Each side of an aircraft's body has an upright piece that takes the wing's load from its joining tubes into the frames. You are designing that piece; we use 80 a year.

With x forward and z up, these pass through it:
- main tube sleeve, 38 mm, at x -128, z 588
- rear tube, 14 mm, at x -254, z 584
- a bonded 14 mm electrical socket at x -182, z 591
- two M5 bolts that draw the wing in, at x -70, z 590 and x -218, z 598.

It spans from a frame face at x -349 to another at x -36. Both frames are 6 thick and have slots 6.25 wide and 24.25 high, centred at z 581. A third frame ends under it at z 548. A 4 mm floor with its top at z 558 meets it and has tabs 24 long at x -300, -200 and -70.

Worst load: 980 N upward from the main tube.

The narrow strip above the main tube decides the material. The plate runs from z 548 to 614, which leaves 7 mm over the 38.1 mm hole. Treated as a beam across the hole, 980 N gives 980 x 38 / 8 = 4,660 N mm on 49 mm³, or 95 MPa. Plywood would fail there; 6 mm of 6061-T6 has ample margin.

All features are in one plane, so the laser cuts them together. In 6 mm aluminium it holds only about 0.1 mm, which is all the play that the sleeve and the socket have. It therefore leaves the holes for the sleeve, the rear tube and the socket 1 mm small, and these are bored to size in one set-up, which also gives the tubes' spacing. The sleeve and the socket get 0.1 mm over size for glue, the rear tube 0.2 to slide, and the bolts 5.5 mm holes. A 34 mm hole at x -305 removes metal where nothing passes.

Tabs 24 high enter both end frames, and three slots take the floor's tabs. The lower edge rests on the third frame. Anodising prepares the faces for glue; it must be left unsealed, as glue holds poorly on a sealed film.

The part in FreeCAD (millimetres):

```python
"""Saddle. Carries the wing's joiners. Its x and y are the aircraft's x and z."""

import FreeCAD as App
import Part
from FreeCAD import Vector

BOND = 0.1  # glue line
PLY, THICK_PLY, FIREWALL_PLY = 4, 6, 9
CLEARANCE = {3: 3.4, 4: 4.5, 5: 5.5, 6: 6.6}  # holes for screws
FIREWALL_X = -575
FRAMES = {  # x of the middle, thickness, top of an open frame
    "nose": (793, 6, 393),
    "ballast": (678, THICK_PLY, 334),
    "bay": (472, PLY, 441),
    "payload": (345, PLY, 460),
    "hatch": (127, THICK_PLY, None),
    "wing": (-33, THICK_PLY, None),
    "front gear": (-245, 4, 548),
    "rear gear": (-352, THICK_PLY, None),
    "firewall": (FIREWALL_X + FIREWALL_PLY / 2, FIREWALL_PLY, None),
}
TAB, TAB_PLAY = 24, 0.25
TRAY_Z, TRAY_TABS = 558, (-300, -200, -70)
SADDLE_Z = (548, 614)
SADDLE_LIGHTENING = ((-305, 586, 34),)
SPAR_X = -128
SPAR_Z = 588
SLEEVE = (38, 0.8)
REAR_JOINER_X = -254
REAR_JOINER_Z = 584
REAR_JOINER = (14, 1.5)
WING_BOLTS = ((-70, 590), (-218, 598))
PLUG_X = -182
PLUG_Z = 591
PLUG_D = 14


def frame_faces(name):
    x, thickness, _ = FRAMES[name]
    return x - thickness / 2, x + thickness / 2


def block(x, z, length, height, thickness):
    """Box centred on x, z and on the middle of the plywood."""
    corner = Vector(x - length / 2, z - height / 2, -thickness / 2)
    return Part.makeBox(length, height, thickness, corner)


def tabs(frame, *places):
    """Tabs that fill a frame's slots."""
    x, thickness, _ = FRAMES[frame]
    return [block(x, place, thickness, TAB, THICK_PLY) for place in places]


def panel_between(rear, front, low, high):
    start, end = frame_faces(rear)[1], frame_faces(front)[0]
    return Part.makeBox(end - start, high - low, THICK_PLY, Vector(start, low, -THICK_PLY / 2))


saddle = panel_between("rear gear", "wing", *SADDLE_Z)
for frame in ("rear gear", "wing"):
    saddle = saddle.fuse(tabs(frame, sum(SADDLE_Z) / 2))
saddle = saddle.removeSplitter()

cutters = []
holes = (SPAR_X, SPAR_Z, SLEEVE[0] + BOND), (REAR_JOINER_X, REAR_JOINER_Z, REAR_JOINER[0] + 0.2), (PLUG_X, PLUG_Z, PLUG_D + BOND)
for x, z, diameter in (*holes, *SADDLE_LIGHTENING, *((*bolt, CLEARANCE[5]) for bolt in WING_BOLTS)):
    cutters.append(Part.makeCylinder(diameter / 2, 2 * THICK_PLY, Vector(x, z, -THICK_PLY)))
for x in TRAY_TABS:
    cutters.append(block(x, TRAY_Z - PLY / 2, TAB + TAB_PLAY, PLY + TAB_PLAY, 2 * THICK_PLY))
saddle = saddle.cut(cutters)

result = saddle
Part.show(result)
```
